Two cleaning rollers need a roof that tips to raise them. Coordinates from the robot's centre at floor level: x left, y rearward, z up.

Rollers: 30 mm across, axes y -21 and 11, z 15.2, x -75 to 80.5. Their gear case bolts on at x = 82 with 2.2 mm screws at (y -37, z 28.5) and (25.5, 28). Case, motor and rollers weigh 0.4 kg.

Chassis cradles, 6 mm wide, lie at y -54, z 18, x -38 to -31 and 29 to 36. Screwed caps, 10 mm wide and 2 mm thick, close them from above at z 21. A down stop stands at (-95, 4, 18). A cam at x -70, z 41 to 44, pushes forward 2.6 mm from y -50.7.

A bellows, inside 51 × 18 mm, starts at y -5, z 33. A guard clips up through z 18 at y -39.7 and 29.7: latches 12.4 mm wide at x ±25, tongues 4 mm wide at x 0 and 65.

Hair, grit, damp. 200,000 yearly.

One ABS moulding does all of it: tunnel roof, air outlet, pivot and lever.

The tunnel is 1.6 mm thick and clears the rollers by 1.2 mm. It is open below z = 18 and at the gear end, where two blocks take the case's screws. A 48 × 15 mm spout leads up into the bellows. A 2 mm flange along the bottom edge has slots for the guard's latches and tongues, and a tab that rests on the down stop.

Two arms end in stubs 5.8 mm across for the cradles. The cam presses a fin about 24 mm above them. Lifting takes 0.4 × 9.81 × 49 = 192 N mm, so the fin sees about 8 N.

The cam pushes near one end and the weight hangs at the other, so the open tunnel wants to twist. Three triangles of ribs, 19 mm tall, join the fin, the arms and the roof. I still expect 1.5 to 3 mm of sag at the gear end, to be tested.

The model, in CadQuery:

```python
"""Roller housing."""

from math import cos, radians, tan
import cadquery as cq

DRAFT = 0.7
SLOPE = tan(radians(DRAFT))
WALL, THIN, LAND = 2, 1.6, 2.9
SMALL_PILOT = 1.7
CAM_Z = 41.2

FRONT_ROLLER = (-21, 15.2)
REAR_ROLLER = (11, 15.2)
ROLLER_CASE_X = 83.6
TUNNEL_R = 16.2
TUNNEL_END = -90
ROLLER_MOUNTS = ((-37, 28.5), (25.5, 28))
ROLLER_PIVOT = (-54, 18)
ROLLER_ARMS = (-40, 38)
ROLLER_CAM, CAM_R, CAM_THROW, CAM_HOME = (-70, -47), 5, 1.35, 18
TRUSS_TOP, TRUSS_REAR, TRUSS_BAYS = 37, -22, ((-55, -40.6), *[(x, -47.4) for x in ROLLER_ARMS])  # each bay: x of its peak, y of its front rib
SPOUT = (48, 15)
SPOUT_Y = -5
LATCHES = (-25, 25)
GUARD_TONGUES = (0, 65)

SPLIT_Z, TUNNEL_OPEN = ROLLER_PIVOT[1], ROLLER_CASE_X - THIN
LATCH_Y = (FRONT_ROLLER[0] - TUNNEL_R - THIN - 0.9, REAR_ROLLER[0] + TUNNEL_R + THIN + 0.9)
STOP_X = TUNNEL_END - 5.2


def block(x0, x1, y0, y1, z0, z1, draft=0):
    """A block that narrows from z0 to z1 by the draft."""
    return (
        cq.Workplane("XY", origin=((x0 + x1) / 2, (y0 + y1) / 2, z0))
        .rect(x1 - x0, y1 - y0)
        .extrude(z1 - z0, taper=draft)
    )


def tunnel(r, x0, x1):
    return (
        cq.Workplane("YZ", origin=(x0, (FRONT_ROLLER[0] + REAR_ROLLER[0]) / 2, FRONT_ROLLER[1]))
        .slot2D(REAR_ROLLER[0] - FRONT_ROLLER[0] + 2 * r, 2 * r)
        .extrude(x1 - x0)
    )


def along_edges(xs, out):
    """Places along both long edges of the flange, moved outward."""
    return [(x, y + way * out) for x in xs for y, way in zip(LATCH_Y, (-1, 1))]


def make_roller_housing():
    roof = FRONT_ROLLER[1] + TUNNEL_R
    flange = cq.Workplane("XY", origin=(0, 0, SPLIT_Z))

    housing = (
        tunnel(TUNNEL_R + THIN, TUNNEL_END - 1, TUNNEL_OPEN)
        .intersect(block(TUNNEL_END - 0.3, 100, -60, 60, SPLIT_Z, 40, DRAFT))
        .union(block(TUNNEL_END - 2, TUNNEL_OPEN, LATCH_Y[0] - 1.4, LATCH_Y[1] + 1.4, SPLIT_Z, SPLIT_Z + WALL))
        .union(block(STOP_X - 1.4, TUNNEL_END, 0, 8, SPLIT_Z, SPLIT_Z + WALL))
        .union(flange.pushPoints(along_edges(LATCHES, 0.9)).rect(18, 5).extrude(WALL).edges("|Z").fillet(1))
    )
    spout = cq.Sketch().rect(SPOUT[0] + 3, SPOUT[1] + 3).vertices().fillet(4.5)
    housing = housing.union(
        cq.Workplane("XY", origin=(0, SPOUT_Y, roof)).placeSketch(spout).extrude(4.6, taper=0.55)
    )
    for y, z in ROLLER_MOUNTS:
        housing = housing.union(
            block(TUNNEL_OPEN - 7.5, TUNNEL_OPEN + 1, y - 2.2, y + 2.2, SPLIT_Z + 1, z + 2.2, DRAFT)
        )

    # pivot arms with their stubs, the fin that the lift cam presses, and a rib that keeps the cam on its shaft
    for x in (*ROLLER_ARMS, ROLLER_CAM[0]):
        housing = housing.union(
            block(x - 1.6, x + 1.6, ROLLER_PIVOT[0] - 2.9, TRUSS_REAR, SPLIT_Z, TRUSS_TOP, DRAFT)
        )
    fin_y = ROLLER_CAM[1] - CAM_R + CAM_THROW * cos(radians(CAM_HOME)) + 0.23
    housing = housing.union(
        block(ROLLER_CAM[0] - 2, ROLLER_CAM[0] + 2, -58, fin_y, SPLIT_Z, CAM_Z + 5, DRAFT)
    ).union(
        block(ROLLER_CAM[0] - 1.6, ROLLER_CAM[0] + 1.6, -55, ROLLER_CAM[1] + 1.5, SPLIT_Z, CAM_Z - 1.6, DRAFT)
    )
    for x, way in zip(ROLLER_ARMS, (1, -1)):
        housing = housing.union(
            cq.Workplane("YZ", origin=(x - way * 1.4, *ROLLER_PIVOT)).circle(2.9).extrude(way * 9.9)
        )

    # a truss of ribs carries the cam's torque along the open tunnel
    feet = (ROLLER_CAM[0], ROLLER_ARMS[0], 0, ROLLER_ARMS[1])
    for x0, x1, (peak, front) in zip(feet, feet[1:], TRUSS_BAYS):
        corners = [(x0, front), (x1, front), (peak, TRUSS_REAR)]
        triangle = cq.Wire.makePolygon([cq.Vector(*p) for p in corners], close=True)
        opening = cq.Sketch().face(triangle.offset2D(-0.7)[0]).vertices().fillet(1)
        ribs = (
            flange.polyline(corners).close()
            .offset2D(WALL / 2)
            .extrude(TRUSS_TOP - SPLIT_Z, taper=DRAFT)
            .cut(
                cq.Workplane("XY", origin=(0, 0, TRUSS_TOP))
                .placeSketch(opening)
                .extrude(SPLIT_Z - TRUSS_TOP, taper=DRAFT)
            )
        )
        housing = housing.union(ribs)

    housing = housing.cut(
        tunnel(TUNNEL_R, TUNNEL_END, 100).intersect(block(TUNNEL_END + 1.4, 110, -60, 60, SPLIT_Z, 40, DRAFT))
    ).cut(block(TUNNEL_OPEN, 100, -60, 60, SPLIT_Z, 40))
    mouth = cq.Sketch().rect(*SPOUT).vertices().fillet(3)
    housing = (
        housing
        .cut(cq.Workplane("XY", origin=(0, SPOUT_Y, roof - 1)).placeSketch(mouth).extrude(5.6, taper=DRAFT))
        .cut(flange.pushPoints(along_edges(LATCHES, 0.1)).rect(13, 2.9).extrude(WALL))
        .cut(flange.pushPoints(along_edges(GUARD_TONGUES, 0.35)).rect(5, 2.4).extrude(WALL))
    )

    # cored screw holes with a lead-in chamfer, drafted down to the land at their floor
    floor, lead = TUNNEL_OPEN - 6, 0.3
    wide = SMALL_PILOT / 2 + SLOPE * (6 - LAND)
    profile = [
        (TUNNEL_OPEN, 0),
        (TUNNEL_OPEN, wide + lead),
        (TUNNEL_OPEN - lead, wide),
        (floor + LAND, SMALL_PILOT / 2),
        (floor, SMALL_PILOT / 2),
        (floor, 0),
    ]
    for y, z in ROLLER_MOUNTS:
        housing = housing.cut(
            cq.Workplane("XY", origin=(0, y, z)).polyline(profile).close().revolve(360, (0, 0, 0), (1, 0, 0))
        )
    return housing


result = make_roller_housing()
```
